- Senses a hand on the forehead of a plush toy, as one electrode on a capacitive touch input.
- Datum: mid-face between the eyes, x across, y up, z forward, in mm.
- It lies in a field sunk 0.4 into a hard, domed forehead, and should finish flush. The field runs from y 22.4 to 58 and is up to 79 wide.
- On the centre line the surface passes y 28 at z −2, y 40 at z −11 and y 52 at z −24. It also curves back toward both sides.
- Its connection goes inward through a slot 12.4 wide, from y 21.6 to 24. A flat cable 11 wide is soldered on behind, between z −5 and −8.
- Fur, and partly a soft cover, lie over it. No load beyond a stroking hand.
- The maker can't produce flexible circuits.
- Quantity: 30,000 a year.

With no flexible circuit to be had, the electrode is copper foil, blanked and then pressed to the forehead's curve. At 0.35 mm, plus 0.05 mm of adhesive, it fills the 0.4 mm field exactly.

The pad is about 55 mm wide and runs from y 24 to 55.5, so it catches a hand anywhere on the brow. A flat blank laid on a dome has too much material at its edge. Five slits, 1 mm wide and open at the edge, let it close up there. Their inner ends are rounded to 2 mm so that they don't tear, and the corners at their mouths are rounded too.

An 11 mm tail turns into the slot on a 1.4 mm outer radius and runs straight in to z −8. This leaves 0.7 mm each side in the slot, and 3 mm of overlap for soldering the cable. The face is coated, and the tail's end is left bare for the solder.

The face already slopes back at the slot, so the tail turns through about 100°. A 1.4 mm round set against a flat top would cover only about 45° of that, then meet the face in a sharp edge, with a like crease inside. So the round is laid on the curved face itself and runs smoothly into it. At 1.4 mm outside and 1.05 mm inside, it ends at about y 23.9, just short of the slot's edge at y 24.

CAD program (build123d, mm):

```python
"""Forehead pad."""

import functools
import math
from build123d import *

PARTING_ROW = (-42, 58.5, -40.4, 59, 2, 2.2, 2.35)
FACE_OPENING = (-11, 55, -35, 40.3, -2, 2.8, 2.15)
FACE_ROWS = (
    (0, 41, -20, 20.5, 0, 3.4, 3),
    (-0.7, 47, -24.5, 24.5, -0.5, 3.3, 2.7),
    (-2, 50.8, -27.5, 28, -1, 3.2, 2.5),
    (-5, 53.3, -31, 33, -1.5, 3, 2.3),
    FACE_OPENING,
    (-17, 56.1, -37.3, 46.3, -1.5, 2.6, 2.2),
    (-24, 57.1, -38.9, 52.4, -0.3, 2.4, 2.25),
    (-31, 57.8, -39.7, 56.5, 1.3, 2.26, 2.32),
    (-37, 58.3, -40.2, 58.6, 2, 2.2, 2.35),
    PARTING_ROW,
)
FIELD_DEPTH = 0.4
SLOT_WIDTH = 12.4
PAD_THICK = 0.35
PAD_GLUE, TAIL_WIDTH = 0.05, 11
TAIL_DEPTH = -8
BROW_PAD = ((0, 23.8), (10, 24.7), (17, 27.6), (22, 31.7), (25.4, 36), (27.2, 41), (27.4, 46.5), (24, 51), (13, 54.3), (0, 55.5))
BROW_SLITS = (((16.5, 37.3), (24, 30.8)), ((17.5, 45.3), (29, 47)))  # from the round end outward
BROW_MIDDLE_SLIT = ((0, 46.5), (0, 57))
SLIT, SLIT_END_D, SLIT_CORNER = 1, 2, 1
BROW_TAIL_Y = 22.2
BROW_TAIL_BEND = 1.4
UNDER_SEAT = (Align.CENTER, Align.CENTER, Align.MAX)


def ring(row, count=36):
    """Points round one section, from its widest line on."""
    z, half, bottom, top, mid, above, below = row
    points = []
    for k in range(count):
        c, s = math.cos(2 * math.pi * k / count), math.sin(2 * math.pi * k / count)
        power, high = (above, top - mid) if s > 0 else (below, mid - bottom)
        r = (abs(c) ** power + abs(s) ** power) ** (-1 / power)
        points.append(Vector(half * r * c, mid + high * r * s, z))
    return points


def loop(points, z=None):
    """A closed smooth wire through the points, laid flat at z if that is given."""
    points = [Vector(p.X, p.Y, p.Z if z is None else z) for p in points]
    return Wire([Edge.make_spline(points, periodic=True, parameters=list(range(len(points) + 1)))])


def even(rows, count):
    """Rows at even steps, on curves that pass through the given ones without overshoot."""
    steps = [math.hypot(b[0] - a[0], max(abs(v - u) for u, v in zip(a[1:4], b[1:4]))) for a, b in zip(rows, rows[1:])]
    rates = [[(v - u) / h for u, v in zip(a, b)] for a, b, h in zip(rows, rows[1:], steps)]
    slopes = [rates[0], *([2 * p * q / (p + q) if p * q > 0 else 0 for p, q in zip(a, b)] for a, b in zip(rates, rates[1:])), rates[-1]]
    out = []
    for i in range(count):
        s, k = i * sum(steps) / (count - 1), 0
        while k < len(steps) - 1 and s > steps[k]:
            s, k = s - steps[k], k + 1
        t, h = s / steps[k], steps[k]
        out.append([(1 + 2 * t) * (1 - t) ** 2 * a + t * (1 - t) ** 2 * h * p + t * t * (3 - 2 * t) * b + t * t * (t - 1) * h * q
                    for a, b, p, q in zip(rows[k], rows[k + 1], slopes[k], slopes[k + 1])])
    return out


@functools.cache
def skin(rows, inset=0, count=30):
    """The solid lofted through the rows, or the one that lies inset under its surface."""
    rings = [ring(row) for row in even(rows, count)]
    inward = math.copysign(inset, rows[-1][0] - rows[0][0])
    sunk = []
    for j, points in enumerate(rings):
        before, after = rings[max(j - 1, 0)], rings[min(j + 1, count - 1)]
        sunk.append([p + (after[k] - before[k]).cross(points[(k + 1) % len(points)] - points[k - 1]).normalized() * inward for k, p in enumerate(points)])
    first, last = (sum(p.Z for p in points) / len(points) for points in (sunk[0], sunk[-1]))
    if rows[-1] == PARTING_ROW:
        first = rows[0][0] + inward
    return Solid.make_loft([loop(sunk[0], first), *map(loop, sunk[1:-1]), loop(sunk[-1], last)])


def both_sides(points):
    """A half outline that starts and ends on the middle line, with its mirror image."""
    return [*points, *((-x, y) for x, y in points[-2:0:-1])]


@functools.cache
def pad_form(tail_y, bend, under):
    """What lies beneath a pad's outer face (under = 0) or its inner face (under = its thickness): the sunk field, and the turn into the slot."""
    side, top = math.copysign(1, tail_y), PAD_GLUE + PAD_THICK - FIELD_DEPTH + 0.1
    wall = tail_y + side * under
    with BuildPart() as form:
        with BuildSketch(Plane.YZ):
            Polygon((wall, top - under), (side * 70, top - under), (side * 70, -41), (wall, -41), align=None)
        extrude(amount=30, both=True)
        add(skin(FACE_ROWS, round(FIELD_DEPTH - PAD_GLUE - PAD_THICK + under, 2)), mode=Mode.INTERSECT)
        fillet(edges().sort_by_distance((0, wall, 0))[0], bend - under)  # on the curved face itself, so that it runs smoothly into it
    return form.part


def pad_outline(points):
    with BuildSketch() as sketch:
        with BuildLine():
            Spline(*both_sides(points), periodic=True)
        make_face()
    return sketch.sketch


def tail_outline(tail_y, root_y):
    """The strip from a pad into its slot."""
    end = tail_y - math.copysign(1, tail_y)
    with BuildSketch() as sketch:
        with Locations((0, (end + root_y) / 2)):
            Rectangle(TAIL_WIDTH, abs(root_y - end))
    return sketch.sketch


def slit_outline(start, end):
    with BuildSketch() as sketch:
        with Locations(start):
            Circle(SLIT_END_D / 2)
        SlotCenterPoint(((start[0] + end[0]) / 2, (start[1] + end[1]) / 2), end, SLIT)
    return sketch.sketch


def brow_slits():
    return [BROW_MIDDLE_SLIT, *(((s * a[0], a[1]), (s * b[0], b[1])) for a, b in BROW_SLITS for s in (-1, 1))]


def laid_film(shape, tail_y, bend):
    """A pad as it lies on the face, with its tail straight down its slot."""
    with BuildPart() as film:
        extrude(shape, amount=40, dir=(0, 0, -1))
        add(pad_form(tail_y, bend, 0), mode=Mode.INTERSECT)
        add(pad_form(tail_y, bend, PAD_THICK), mode=Mode.SUBTRACT)
        with Locations((0, tail_y, TAIL_DEPTH)):
            Box(SLOT_WIDTH, 1, 40, align=UNDER_SEAT, mode=Mode.SUBTRACT)
    return film.part


def forehead_shape():
    with BuildSketch() as shape:
        add(pad_outline(BROW_PAD))
        add(tail_outline(BROW_TAIL_Y, 30))
        for start, end in brow_slits():
            add(slit_outline(start, end), mode=Mode.SUBTRACT)
        fillet([corner for _, end in brow_slits() for corner in vertices().sort_by_distance(end)[:2]], SLIT_CORNER)
    return shape.sketch


@functools.cache
def make_forehead_pad():
    return laid_film(forehead_shape(), BROW_TAIL_Y, BROW_TAIL_BEND)


result = make_forehead_pad()
```
